- Stops a ball-screw carriage that overruns its working travel. One sits at each end of two axes.
- Seat: a bore 21 across and 2.5 deep, round the screw's axis. Lengths below count from its mouth.
- The 12 mm screw turns through the middle and must not be touched.
- At the end of working travel the carriage's flat face stands 49.8 from the mouth at the motor end, and 55.1 at the far end. A sensor trips 1 mm later; contact must come after that.
- At the far end, 15 mm beyond working travel, the tool would hit the frame.
- Energy of a carriage that runs in at 500 mm/s with its motor switched off: about 2 J, turning parts included.
- Greasy surroundings. It must stay in its seat without screws.
- 100 a year.

A plain sleeve does this, so I cut it from extruded polyurethane tube. Polyurethane stands grease.

The sleeve is 50.5 long: 2.5 in the seat and 48 standing out. The carriage then touches 1.8 past its working end at the motor side, after the sensor has tripped, and 7.1 past it at the far side. One length serves both ends.

It is 21.6 across for a 21 seat, so it grips by its own squeeze. The bore is 14, which leaves 1 round the screw.

The section is 212 mm². At a modulus of about 20 MPa the stiffness is 20 x 212/48 = 88 N/mm, so 2 J squeeze it by √(2 x 2,000/88) = 6.7 mm. At the far end that makes 13.8 of the 15 available. The margin is small and the modulus is an estimate, so a full-speed stop must be tested.

The model, in CadQuery:

```python
"""Buffer 60. z = 0 is the end on the seat's floor; the seat's mouth lies at z = 2.5."""

import cadquery as cq

BRIDGE = dict(screw=12, buffer=21, buffer_out=48)
BUFFER_SEAT = 2.5
BUFFER_SQUEEZE = 0.6
m = BRIDGE

buffer = (
    cq.Workplane("XY")
    .circle((m["buffer"] + BUFFER_SQUEEZE) / 2)
    .circle((m["screw"] + 2) / 2)
    .extrude(BUFFER_SEAT + m["buffer_out"])
)

result = buffer
```
